This body houses the valve in one half of a blind-mate coolant coupling (6.9 bar working, 20.7 bar burst; 50,000 a year) and screws into a 14 mm deep 7/16-20 UNF port, SAE J1926 size 4, with a 16 mm spanner and an 8.92 x 1.83 O-ring; some hosts have a gallery round the port's inner end. Measured from the mouth, it holds a sprung 6.65 mm sleeve with its face at 9.7 and a 7.1 mm collar from 11.7, a 6.9 mm spring, and a 7.95 x 0.7 mm stem foot backed at 28.62 by a 0.38 mm retaining ring (groove 8.38 x 0.46). The mating nose, also 6.65 mm, arrives up to 2 mm off axis, takes over a 6.5 x 1 O-ring from the sleeve early in its stroke, and stops 17.6 mm deep on a 25 degree a side cone that starts 12.5 mm behind its tip.

The stop depth and the nose's cone fix the funnel: 25 degrees a side from an 11.4 mm mouth, which catches a nose 2.4 mm off. The O-ring's groove starts only 0.3 mm behind the sleeve's face, so the nose reaches the ring early; at 8.35 mm across it squeezes the cord 15%.

A 7.2 mm chamber guides the spring, and its front step stops the collar. The foot's 8 mm bore has a step that leaves 0.15 mm of end play, so the ring can snap in.

The chamber runs through the 9.25 mm neck, leaving 26.5 mm² of metal, so tightening is limited to 5 N m. Six 2.3 mm ports open toward the gallery.

It is turned from 316 stainless bar from both ends. Six flats, 15.9 mm across, are then milled open to the mouth so the spanner slides on from the front, and the ports are drilled and deburred in a jig.

The model, in OpenSCAD:

```openscad
// Socket body.

$fn = 96;
eps = 0.01;

NOSE_BORE = 6.72;
CONE_ANGLE = 25;  // a side: the plug's cone seats in the socket's funnel and ends the stroke
EDGE = 0.1;  // broken edges
TIP_RADIUS = 0.3;  // of nose and sleeve, which pass under the bore seal
GROOVE_W = 1.2;  // for a cord of 1
BORE_GROOVE_D = 8.35;
LAND = 0.5;  // beside a groove
STEM_RING_T = 0.38;  // for a bore of 8
STEM_RING_GROOVE_D = 8.38;
STEM_RING_GROOVE_W = 0.46;
RING_CHAMFER = 0.2;
END_PLAY = 0.15;  // the stem's foot can be pressed this far past its place, so that its ring snaps home
BARREL_D = 16.85;
BARREL_L = 18;
SOCKET_L = 29.5;
MOUTH_CHAMFER = 0.5;
REAR_CHAMFER = 0.2;
FLATS = 6;  // for a 5/8 inch or 16 mm spanner
FLATS_AF = 15.9;
FLATS_L = 12.3;
RUNOUT_ANGLE = 40;
RUNOUT_L = taper(BARREL_D, FLATS_AF, RUNOUT_ANGLE);
MOUTH_D = 11.4;
MOUTH_EDGE = 0.2;
FUNNEL_L = taper(MOUTH_D, NOSE_BORE, CONE_ANGLE);
THREAD_D = 11.11;
THREAD_END = 24.8;
NECK_D = 9.25;  // holds the port seal; tighten to 5 N m, half of what it bears
NECK_L = 2;
NECK_FILLET = 0.3;
NECK_END = BARREL_L + NECK_L;
TAIL_D = 9.5;
PORTS = 6;
PORT_D = 2.3;
PORT_Z = 26.2;
SLEEVE_Z = 9.7;  // the shut sleeve's face
BORE_GROOVE_Z = SLEEVE_Z + TIP_RADIUS;
CHAMBER_D = 7.2;  // guides the spring, and its step stops the sleeve
CHAMBER_Z = BORE_GROOVE_Z + GROOVE_W + LAND;
FOOT_BORE = 8;
FOOT_T = 0.7;
STEM_RING_Z = SOCKET_L - LAND - STEM_RING_T;
FOOT_Z = STEM_RING_Z - FOOT_T;
FOOT_STEP_Z = FOOT_Z - END_PLAY;

// Length of a cone between two diameters.
function taper(d1, d2, angle = 45) = abs(d1 - d2) / 2 / tan(angle);

// The closed outline between the axis and corners of [diameter, z].
module half_section(corners) {
    polygon([
        [0, corners[0][1]],
        for (c = corners) [c[0] / 2, c[1]],
        [0, corners[len(corners) - 1][1]]
    ]);
}

// Barrel, neck, thread and tail
module outline() {
    half_section([
        [BARREL_D - 2 * MOUTH_CHAMFER, 0],
        [BARREL_D, MOUTH_CHAMFER],
        [BARREL_D, BARREL_L - REAR_CHAMFER],
        [BARREL_D - 2 * REAR_CHAMFER, BARREL_L],
        for (a = [90:-7.5:0]) [
            NECK_D + 2 * NECK_FILLET * (1 - cos(a)),
            BARREL_L + NECK_FILLET * (1 - sin(a))
        ],
        [NECK_D, NECK_END],
        [THREAD_D, NECK_END + taper(NECK_D, THREAD_D)],
        [THREAD_D, THREAD_END - taper(THREAD_D, TAIL_D)],
        [TAIL_D, THREAD_END],
        [TAIL_D, SOCKET_L - REAR_CHAMFER],
        [TAIL_D - 2 * REAR_CHAMFER, SOCKET_L]
    ]);
}

// Funnel, nose bore, spring chamber and the foot's seat
module bore() {
    half_section([
        [MOUTH_D + 2 * MOUTH_EDGE, -eps],
        [MOUTH_D + 2 * MOUTH_EDGE, 0],
        [MOUTH_D - 2 * MOUTH_EDGE * sin(CONE_ANGLE), MOUTH_EDGE * cos(CONE_ANGLE)],
        [NOSE_BORE, FUNNEL_L],
        [NOSE_BORE, CHAMBER_Z],
        [CHAMBER_D, CHAMBER_Z],
        [CHAMBER_D, FOOT_STEP_Z],
        [FOOT_BORE, FOOT_STEP_Z],
        [FOOT_BORE, SOCKET_L - RING_CHAMFER],
        [FOOT_BORE + 2 * RING_CHAMFER, SOCKET_L],
        [FOOT_BORE + 2 * RING_CHAMFER, SOCKET_L + eps]
    ]);
}

module seal_groove() {
    half_section([
        [NOSE_BORE, BORE_GROOVE_Z - EDGE],
        [NOSE_BORE + 2 * EDGE, BORE_GROOVE_Z],
        [BORE_GROOVE_D, BORE_GROOVE_Z],
        [BORE_GROOVE_D, BORE_GROOVE_Z + GROOVE_W],
        [NOSE_BORE + 2 * EDGE, BORE_GROOVE_Z + GROOVE_W],
        [NOSE_BORE, BORE_GROOVE_Z + GROOVE_W + EDGE]
    ]);
}

// The section of the retaining ring's groove, one land inside the end of its bore.
module stem_groove() {
    half_section([
        [STEM_RING_GROOVE_D, SOCKET_L - LAND - STEM_RING_GROOVE_W],
        [STEM_RING_GROOVE_D, SOCKET_L - LAND]
    ]);
}

// Spanner flats, which run out in a bevel
module flat() {
    past = BARREL_D - FLATS_AF / 2;
    rotate([90, 0, 90])
        linear_extrude(height = BARREL_D, center = true)
            polygon([
                [FLATS_AF / 2, -eps],
                [past, -eps],
                [past, FLATS_L + 2 * RUNOUT_L],
                [FLATS_AF / 2, FLATS_L]
            ]);
}

module port() {
    translate([0, 0, PORT_Z])
        rotate([90, 0, 0])
            cylinder(d = PORT_D, h = TAIL_D);
}

difference() {
    rotate_extrude()
        difference() {
            outline();
            bore();
            seal_groove();
            stem_groove();
        }

    for (i = [0:FLATS - 1])
        rotate(i * 360 / FLATS)
            flat();

    // Cross ports, in line with the flats
    for (i = [0:PORTS - 1])
        rotate(i * 360 / PORTS)
            port();
}
```
